This link joins a bench robot's shoulder to its elbow. Origin: shoulder axis at mid-width; elbow axis at x -260; y along both axes; mm.
- Turret head, radius 60, and elbow head: each 102 wide. The elbow's housing sweeps radius 94 past the bridge.
- Shoulder: reducer seated at y 61 (flange 110, spigot 94, eight M4 on 102, 4 mm dowel); bearing hub at y -61 (same spigot, six M4).
- Elbow: likewise, flange 90, spigot 76, M3 on 84, 3 mm dowel.
- Two motors, 40 square and up to 115 long, faces at y 61, x -88.6 and -132.6; plate screws M4 at ±11, ±25.5.
- Covers at y ±75: M4 at (59.5, 0), (0, ±59.5), (-55, ±38), (-210, ±38), (-260, ±51), (-311, 0).
- Rear hatch 70 × 90, centred at x -124: M4 at ±28, ±38.
- Harness side, floor at y -62.5: brackets, M3 at (-75, 32), (-65, 32) and (-182.2, 26), (-172.6, 23.4); earth screw M4 at (-175, -20).
- Zero pins, 3 mm, through to turret and elbow from y 74: at (73, 0) and (-323, 0).
- Stop screws M6: six at radius 71.5 round the shoulder, ±44°, ±73° and ±102°, from y 74; two at radius 63 round the elbow, 55° and 154°, from y -74.
- Turret block, 12 × 17 × 14 at radius 72.5, stops it 90.5° forward.
- Backward, a block 30 × 12 × 14, bonded to the bridge's slant between (-85, -38) and (-62, -28), meets the turret just past 85°.
- Elbow dogs, radius 55.5, reaching y ±62.5, stop at 29.5° and 265.5° between the arms.
- Forearm: neck 100 in diameter, 123 wide over its domed covers; folded, the neck and the covers' narrower lower edges dip between the cheeks' upper edges.
- Peak torque: shoulder 167 N m, elbow 82 N m.

Both joints are held from two sides, so the arm is a fork at each end: two cheeks 106 mm apart, 2 mm clear of each head. A hollow bridge with walls of about 5 mm, and 7.5 mm where the hatch is screwed on, ties them together and houses both motors.

This shape suits a sand casting in A356, with one core for the hollow and one for each fork. The opposite bores are then machined in line, because the reducer and the hub share an axis.

Each cheek is 8 mm thick at its seats and has a raised rim out to y ±75 that carries the cover. The waist is 86 mm high. At the motor windows the two cheek floors still give a section modulus of 18.5 cm³, so 167 N m bends them with 9 MPa, rims ignored.

An ear at the shoulder carries the forward striker. Rebates inside the cheeks let the elbow's dogs run, and their cast ends are the stops. Behind the motors a 44 × 64 mm window gives access.

The part in FreeCAD (millimetres):

```python
"""Lower arm. L is the shoulder axis and U the elbow axis; S, R, B and T are the robot's other axes."""

import math
import FreeCAD as App
import Part
from FreeCAD import Vector

CENTRE = [(0, 0)]
PITCH = {3: 0.5, 4: 0.7, 5: 0.8, 6: 1.0, 8: 0.5}  # M8 is a fine thread, not used on this part
RUN_OUT = 2  # pitches of core hole under a blind thread
LEAD_IN, SPOT_FACE = 0.5, 1.5
DRAFT = 1
SLOPE = math.tan(math.radians(DRAFT))


def under(z, x=0, y=0):
    return App.Placement(Vector(x, y, z), App.Rotation(Vector(1, 0, 0), 180))


def far(y, x=0, z=0):
    return App.Placement(Vector(x, y, z), App.Rotation(Vector(1, 0, 0), -90))


def near(y, x=0, z=0):
    return App.Placement(Vector(x, -y, z), App.Rotation(Vector(1, 0, 0), 90))


def front(x, y=0, z=0):
    return App.Placement(Vector(x, y, z), App.Rotation(Vector(1, 1, 1), 120))


def spun(plane, angle, u=0, v=0):
    """The plane, moved to (u, v) and turned about its normal."""
    return plane * App.Placement(Vector(u, v, 0), App.Rotation(Vector(0, 0, 1), angle))


def polar(r, angle):
    return r * math.cos(math.radians(angle)), r * math.sin(math.radians(angle))


def circle_of(pcd, count, start=None):
    return [polar(pcd / 2, (180 / count if start is None else start) + k * 360 / count) for k in range(count)]


def grid(us, vs):
    return [(u, v) for u in us for v in vs]


ARM_LENGTH = 260
RANGE = {"S": (-160, 160), "L": (-85, 90), "U": (30, 265), "R": (-170, 170), "B": (-120, 120), "T": (-360, 360)}
REDUCER = {
    "L": {"od": 110, "pcd": 102, "bolts": 8, "screw": 4, "pilot_d": 94},
    "U": {"od": 90, "pcd": 84, "bolts": 8, "screw": 3, "pilot_d": 76},
}
DOWEL_GRIP = {"aluminium": 0.02, "steel": 0.01}  # the hole that holds it is reamed so much under size
BELT_PITCH = 3
MOTOR_TEETH = 24
BELT = {"L": (47, 95), "U": (36, 115), "R": (48, 75), "B": (24, 92)}


def belt_span(axis):
    teeth, length = BELT[axis]
    straight = BELT_PITCH * (length - (teeth + MOTOR_TEETH) / 2)
    return (straight + math.sqrt(straight**2 - 2 * (BELT_PITCH * (teeth - MOTOR_TEETH) / math.pi) ** 2)) / 4


def housing_spots(axis):
    return circle_of(REDUCER[axis]["pcd"], REDUCER[axis]["bolts"])


def housing_dowel(axis, plane, through, metal="aluminium"):
    """A dowel's hole in the piece that holds it."""
    unit = REDUCER[axis]
    return plane, [(unit["pcd"] / 2, 0)], unit["screw"] - DOWEL_GRIP[metal], through, "ream"


HUB_BOLTS = 6


def hub_spots(axis):
    return circle_of(REDUCER[axis]["pcd"], HUB_BOLTS)


TIE_SPOTS = grid([-10], [-5, 5])
STOP_GAP, STOP_SCREW = 0.5, 6
ZERO_D = 3
HEAD_R = 60
CHEEK_IN, CHEEK_SEAT, CHEEK_OUT = 53, 61, 75
TRAY_FLOOR = CHEEK_SEAT + SPOT_FACE
EAR_R, EAR_ANGLES, EAR_IN, EAR_OUT = 71.5, (44, 73, 102), 68, 74
L_BUFFER = (12, 17, 14)
L_DOG_TOP = 66
L_ZERO_R = 73
SHOULDER_R, ELBOW_R, WAIST, ARM_WALL = 65, 56.5, 43, 5
ARM_RIM = [(0, 0, SHOULDER_R), (-66, WAIST + 30, -30), (-205, WAIST + 50, -50), (-ARM_LENGTH, 0, ELBOW_R), (-205, -WAIST - 50, -50), (-66, -WAIST - 30, -30)]
ARM_COVER_SPOTS = [(59.5, 0), *grid([0], [-59.5, 59.5]), *grid([-55, -210], [-38, 38]), *grid([-ARM_LENGTH], [-51, 51]), (-ARM_LENGTH - 51, 0)]
BRIDGE = [(-62, 11, 30), (-70.5, 60, 0), (-93, 60, 0), (-160, 21, 6), (-160, -60, 0), (-92, -60, 0), (-85, -38, 1.5), (-62, -28, 4)]
BRIDGE_ROOM = [(-66.5, 14, 30), (-71, 39, 5), (-119, 39, 5), (-155, 18.5, 3), (-155, -35, 5), (-95, -35, 4), (-66.5, -22, 4)]
BACK_PLATE = under(0.5 - WAIST, -124)
BACK_PLATE_SIZE = (70, 90, 7)
BACK_SPOTS, BACK_WINDOW = grid([-28, 28], [-38, 38]), (44, 64, 4)  # the window under the L and U motors
LUG_R, LUG_ANGLES, LUG_IN = 63, (55, 154), 64
U_BUFFER = (9, 7.5, 10)
U_DOG_SIZE = (9, 12)
REBATE_R = 49.5
REBATE_ROOF = 4
U_DOG_ANGLE = 180 - sum(RANGE["U"]) / 2
COVER_RELIEF = (-192, -133, 5)  # from, to and depth of the bevels that keep the cheeks off the forearm covers at the elbow's stop
L_MOTOR, U_MOTOR = far(CHEEK_SEAT, -belt_span("L")), far(CHEEK_SEAT, belt_span("U") - ARM_LENGTH)
MOTOR_WINDOW = ((L_MOTOR.Base.x + U_MOTOR.Base.x) / 2, 89, 43)  # x, length, height
PLATE_SPOTS = grid([-11, 11], [-25.5, 25.5])
ARM_TIES = [spun(near(TRAY_FLOOR), -90, -70, 22), spun(near(TRAY_FLOOR), -105, -180, 15)]


def cheek_holes(name, face, spots):
    holes = {f"{name} cover": (face(CHEEK_OUT), ARM_COVER_SPOTS, 4, 8, "tap")}
    for axis, x in (("L", 0), ("U", -ARM_LENGTH)):
        unit, wall = REDUCER[axis], CHEEK_SEAT - CHEEK_IN
        holes[f"{name} {axis} seat"] = (face(CHEEK_OUT, x), CENTRE, unit["od"] + 1, CHEEK_OUT - CHEEK_SEAT, "mill")
        holes[f"{name} {axis} pilot"] = (face(CHEEK_SEAT, x), CENTRE, unit["pilot_d"], wall + 0.5, "bore")
        holes[f"{name} {axis} screws"] = (face(CHEEK_SEAT, x), spots(axis), unit["screw"], wall, "tap through")
        if face is far:
            holes[f"{axis} dowel"] = housing_dowel(axis, far(CHEEK_SEAT, x), wall)
    return holes


# plane, spots, diameter (or length, width and corner radius of a window), depth, kind
ARM_HOLES = {
    **cheek_holes("far", far, housing_spots),
    **cheek_holes("near", near, hub_spots),
    "motor seats": (far(TRAY_FLOOR), [(m.Base.x, 0) for m in (L_MOTOR, U_MOTOR)], 74, SPOT_FACE, "mill"),
    "motor window": (far(TRAY_FLOOR), [(MOTOR_WINDOW[0], 0)], (*MOTOR_WINDOW[1:], 4), 9, "window"),
    "L plate": (L_MOTOR, PLATE_SPOTS, 4, 9, "tap"),
    "U plate": (U_MOTOR, PLATE_SPOTS, 4, 9, "tap"),
    "shoulder stops": (far(EAR_OUT), [polar(EAR_R, way * a) for a in EAR_ANGLES for way in (1, -1)][:-1], STOP_SCREW, EAR_OUT - EAR_IN, "tap through"),
    "striker": (far(EAR_OUT), [polar(EAR_R, -EAR_ANGLES[-1])], STOP_SCREW, EAR_OUT - L_DOG_TOP + L_BUFFER[2], "tap through"),
    "zeros": (far(EAR_OUT), [(L_ZERO_R, 0), (-ARM_LENGTH - LUG_R, 0)], ZERO_D, EAR_OUT - LUG_IN, "ream"),
    "elbow stops": (near(EAR_OUT, -ARM_LENGTH), [polar(LUG_R, a) for a in LUG_ANGLES], STOP_SCREW, EAR_OUT - LUG_IN, "tap through"),
    "back seat": (BACK_PLATE * App.Placement(Vector(0, 0, 2), App.Rotation()), CENTRE, (BACK_PLATE_SIZE[0] + 20, BACK_PLATE_SIZE[1] + 1, 7), 2, "window"),
    "back window": (BACK_PLATE, CENTRE, BACK_WINDOW, 8.5, "window"),
    "back plate": (BACK_PLATE, BACK_SPOTS, 4, 9, "tap through"),
    "bond": (near(TRAY_FLOOR), [(-175, -20)], 4, 9.5, "tap through"),
    "shoulder bracket": (ARM_TIES[0], TIE_SPOTS, 3, 5.8, "tap"),
    "elbow bracket": (ARM_TIES[1], TIE_SPOTS, 3, 9.5, "tap through"),
}


def shrunk(circles, inset):
    """The circles of a band that lies so much further in."""
    return [(x, y, r - inset) for x, y, r in circles]


def contour(circles):
    """The wire of a band laid anticlockwise round circles (x, y, r)."""
    rounds = [(Vector(x, y, 0), r) for x, y, r in circles]
    pairs = list(zip(rounds, rounds[1:] + rounds[:1]))
    normals, edges = [], []
    for (a, ra), (b, rb) in pairs:
        along, lean = (b - a).normalize(), (ra - rb) / (b - a).Length
        normals.append(along * lean + Vector(along.y, -along.x, 0) * math.sqrt(1 - lean**2))
    for k, ((a, ra), (b, rb)) in enumerate(pairs):
        come, go = normals[k - 1], normals[k]
        if ra:
            start = math.atan2(come.y, come.x)
            turn = (math.atan2(go.y, go.x) - start) % (2 * math.pi)
            if ra < 0:
                turn -= 2 * math.pi
            middle = Vector(math.cos(start + turn / 2), math.sin(start + turn / 2), 0)
            edges.append(Part.Arc(a + come * ra, a + middle * ra, a + go * ra).toShape())
        edges.append(Part.LineSegment(a + go * ra, b + go * rb).toShape())
    return Part.Wire(edges)


def rounded(corners):
    """The circles of a polygon through corners (x, y, radius), anticlockwise."""
    points, circles = [Vector(x, y, 0) for x, y, _ in corners], []
    for k, (_, _, r) in enumerate(corners):
        a, b = (points[k - 1] - points[k]).normalize(), (points[(k + 1) % len(points)] - points[k]).normalize()
        sine = b.cross(a).z
        centre = points[k] + (a + b) * (r / abs(sine) if r else 0)
        circles.append((centre.x, centre.y, math.copysign(r, sine)))
    return circles


def oblong(x0, x1, y0, y1, r):
    return rounded([(x0, y0, r), (x1, y0, r), (x1, y1, r), (x0, y1, r)])


def prism(plane, circles, length, taper=0):
    """A band round circles, drawn out along the plane's normal."""
    way = Vector(0, 0, length)
    if taper:
        end = contour(shrunk(circles, length * math.tan(math.radians(taper)))).translated(way)
        solid = Part.makeLoft([contour(circles), end], True, True)
    else:
        solid = Part.Face(contour(circles)).extrude(way)
    return solid.transformed(plane.toMatrix())


def rod(plane, d, length):
    return Part.makeCylinder(d / 2, length).transformed(plane.toMatrix())


def slab(circles, half, edge=0, taper=DRAFT):
    """A side view (x, z), drawn out to both sides of the parting plane with draft."""
    side = prism(App.Placement(), circles, half, taper)
    if edge:
        side = side.makeFillet(edge, [e for e in side.Edges if e.CenterOfMass.z > half - 0.1])
    both = side.fuse(side.mirror(Vector(0, 0, 0), Vector(0, 0, 1))).removeSplitter()
    return both.transformed(near(0).toMatrix())


def turned(profile):
    """A profile (r, z), turned about the z axis."""
    points = [Vector(r, 0, z) for r, z in profile]
    face = Part.Face(Part.makePolygon(points + points[:1]))
    return face.revolve(Vector(0, 0, 0), Vector(0, 0, 1), 360)


def centred(length, width, r):
    return oblong(-length / 2, length / 2, -width / 2, width / 2, r)


def hole_shape(d, depth, kind):
    if kind == "window":
        return prism(under(0), centred(*d), depth)
    wall = [(d / 2, 0), (d / 2, -depth), (0, -depth)]
    if kind == "bore":
        wall[:1] = [(d / 2 + LEAD_IN, 0), (d / 2, -LEAD_IN)]
    if kind == "tap":
        core, end = (d - PITCH[d]) / 2, depth + RUN_OUT * PITCH[d]
        wall[2:] = [(core, -depth), (core, -end), (0, -end - core * math.tan(math.radians(20)))]
    return turned([(0, 0), *wall][::-1])


def machine(part, *tables):
    """Cuts holes into the part."""
    for plane, spots, *sizes in tables:
        tool = hole_shape(*sizes)
        part = part.cut([tool.transformed(spun(plane, 0, u, v).toMatrix()) for u, v in spots])
    return part


ARM_BLOCK = (-ARM_LENGTH - 90, 95, -95, 95, 10)


def arm_forks():
    """The two gaps between the cheeks, either side of the bridge."""
    start, end, depth = COVER_RELIEF
    bevel = [(CHEEK_IN - 1, WAIST - depth - 1, 0), (CHEEK_IN + depth + 2, WAIST + 2, 0), (CHEEK_IN - 1, WAIST + 2, 0)]
    opposite = [(-y, z, r) for y, z, r in bevel[::-1]]
    reliefs = [prism(front(start), rounded(corners), end - start) for corners in (bevel, opposite)]
    forks = slab(oblong(*ARM_BLOCK), CHEEK_IN).fuse(reliefs)
    return forks.cut(slab(rounded(BRIDGE), CHEEK_OUT, 0, 0))


def dog_rebates():
    """The way of the elbow's dogs along the cheeks"""
    turn = spun(App.Placement(), U_DOG_ANGLE + RANGE["U"][0] - STOP_GAP)
    end = [turn.multVec(Vector(r, -U_DOG_SIZE[1] / 2 - U_BUFFER[1], 0)) for r in (30, 80)]
    rebate = rounded([(0, 0, 0), *[(p.x, p.y, 0) for p in end], (-80, 80, 0), (-80, -80, 0), *[(p.x, -p.y, 0) for p in end[::-1]]])
    depth = LUG_IN - CHEEK_IN
    planes = [face(CHEEK_IN, -ARM_LENGTH) for face in (far, near)]
    return [prism(plane, rebate, depth).cut(rod(plane, 2 * REBATE_R, depth)) for plane in planes]


def arm_outside():
    first, last = EAR_ANGLES[0], EAR_ANGLES[-1]
    lugs = [[(*polar(45, a - 18), 6), (*polar(LUG_R, a), 7), (*polar(45, a + 18), 6)] for a in LUG_ANGLES]
    ear = [(*polar(50, first - 12), 8), (*polar(EAR_R, first), 6), (*polar(EAR_R + 20, (first + last) / 2), 6), (*polar(EAR_R, last), 6), (*polar(50, last + 12), 8)]
    reach = EAR_OUT - L_DOG_TOP + L_BUFFER[2]
    ear_round = Part.makeCone(EAR_R + 6.5, EAR_R + 6.5 + reach * SLOPE, reach).transformed(near(-EAR_OUT).toMatrix())
    upper_ear = prism(near(-EAR_OUT), ear, reach, -DRAFT).common(ear_round)
    upper_ear = upper_ear.cut(prism(spun(near(-EAR_IN), STOP_GAP), oblong(-L_BUFFER[1] / 2, 90, 0, 90, 0), 20))  # leaves the striker
    lower_ear = upper_ear.common(Part.makeBox(400, 20, 400, Vector(-200, EAR_IN, -200))).mirror(Vector(0, 0, 0), Vector(0, 0, 1))
    pieces = [upper_ear, lower_ear]
    pieces += [prism(near(LUG_IN, -ARM_LENGTH), lug, EAR_OUT - LUG_IN, DRAFT) for lug in lugs]
    for start, end, y in ((0, L_ZERO_R + 4, EAR_IN), (-ARM_LENGTH - LUG_R - 4.5, -ARM_LENGTH, LUG_IN)):  # tabs for the zero pins
        pieces.append(prism(far(y), oblong(start, end, -6, 6, 3), EAR_OUT - y, DRAFT))
    arm = slab(shrunk(ARM_RIM, -CHEEK_OUT * SLOPE), CHEEK_OUT).cut(arm_forks()).cut(dog_rebates())
    return arm.fuse(pieces).removeSplitter().cut(rod(near(-CHEEK_IN), 2 * HEAD_R, 2))


def arm_tray(plane, depth):
    """The hollow of a cheek, inside its rim and screw bosses."""
    tray = prism(plane, shrunk(ARM_RIM, ARM_WALL - 0.5), depth)
    return tray.cut([rod(spun(plane, 0, u, v), 2 * 4.8, depth) for u, v in ARM_COVER_SPOTS])


def arm_roof(plane, depth):
    """The cheek's wall over the way of the elbow's dogs."""
    roof = prism(plane, oblong(-70, 48, -70, 70, 0), depth)
    roof = roof.cut(prism(plane, rounded([(0, 0, 0), (60, -50, 0), (60, 50, 0)]), depth))
    return roof.cut(rod(plane, REDUCER["U"]["od"] - 3, depth))


def arm_room():
    """The far cheek holds the belts, the near one the harness, and the bridge the L and U motors"""
    x, length, height = MOTOR_WINDOW
    trays = []
    for face in (far, near):
        tray = arm_tray(face(TRAY_FLOOR), CHEEK_OUT - CHEEK_SEAT + 0.5)
        trays.append(tray.cut(arm_roof(face(TRAY_FLOOR, -ARM_LENGTH), LUG_IN + REBATE_ROOF - TRAY_FLOOR)))
    room = slab(rounded(BRIDGE_ROOM), CHEEK_IN + 1, 2.5, 0)
    return room.fuse([
        *trays,
        prism(far(-CHEEK_OUT, x), centred(length, height + 3, 9), CHEEK_OUT + CHEEK_IN + 1),
        prism(far(CHEEK_IN, x), centred(length - 4, height - 4, 5), CHEEK_OUT - CHEEK_IN),
    ]).removeSplitter()


part = arm_outside().cut(arm_room())
part = machine(part, *ARM_HOLES.values())

result = part.removeSplitter()
Part.show(result)
```
